A trailing nose-wheel fork pivots on an upright steel tube. A shock absorber props the fork against that tube, and this part is its upper anchorage.

Measure from the fork's pivot, which lies on the tube's axis:

- The tube is alloy steel, 18 mm in diameter.
- The shock absorber's upper pin is 5 mm in diameter. Its axis lies 35 mm aft and 94 mm up, parallel to the pivot.
- The pin is fixed in a clevis with a slot 5.16 mm wide. The slot's floor is 14 mm from the pin, on the side toward the fork.
- The clevis rocks slightly on the anchorage as the fork moves.
- Greatest thrust is 3 kN, within about 6° of the tube's axis.
- It gets wet, and stones hit it.
- Twelve are needed a year.

Three kilonewtons act 26 mm from the tube's surface, a moment of 78 N·m. A flat plate in the plane of that load is the simplest answer. It is laser-cut from S355, which welds readily; the tube's alloy steel must be preheated.

At 4.76 mm thick it leaves 0.2 mm on each side in the clevis. The plate widens from a 7 mm radius round the pin to a straight edge 42 mm long against the tube. Bending there is 78,000/(42² × 4.76/6) = 56 MPa, which leaves room for the weaker metal beside a weld. Most of that edge lies above the pin's height.

The hole is drilled to 5.1 mm so that the pin can turn. Its bearing pressure is 3,000/(5 × 4.76) = 126 MPa. Nickel plating keeps off rust.

The model, in CadQuery:

```python
"""Damper lug."""

from math import acos, atan2, cos, degrees, hypot, radians, sin

import cadquery as cq

THICK = 4.76
STRUT_D = 18
LUG_EYE, LUG_BORE = (35, 94), 5.1  # aft of and above the fork's pivot


def on_circle(circle, angle):
    x, y, r = circle
    return (x + r * cos(radians(angle)), y + r * sin(radians(angle)))


def tangent_way(a, b):
    """The angle at which the outer tangent touches circles a and b, given anticlockwise."""
    dx, dy = b[0] - a[0], b[1] - a[1]
    return degrees(atan2(dy, dx) - acos((a[2] - b[2]) / hypot(dx, dy)))


def make_damper_lug():
    top = (0, LUG_EYE[1] + 28, 4)
    bottom = (0, LUG_EYE[1] - 14, 4)
    eye = (*LUG_EYE, 7)
    first, last = tangent_way(bottom, eye), tangent_way(eye, top)

    lug = (
        cq.Workplane("XY")
        .moveTo(*on_circle(bottom, first))
        .lineTo(*on_circle(eye, first))
        .threePointArc(on_circle(eye, (first + last) / 2), on_circle(eye, last))
        .lineTo(*on_circle(top, last))
        .close()
        .moveTo(*LUG_EYE)
        .circle(LUG_BORE / 2)
        .extrude(THICK / 2, both=True)
    )
    # The lug ends flat at the side of the strut
    strut_side = cq.Workplane("XY").center(0, LUG_EYE[1]).box(STRUT_D, 100, 2 * THICK)
    return lug.cut(strut_side)


result = make_damper_lug()
```
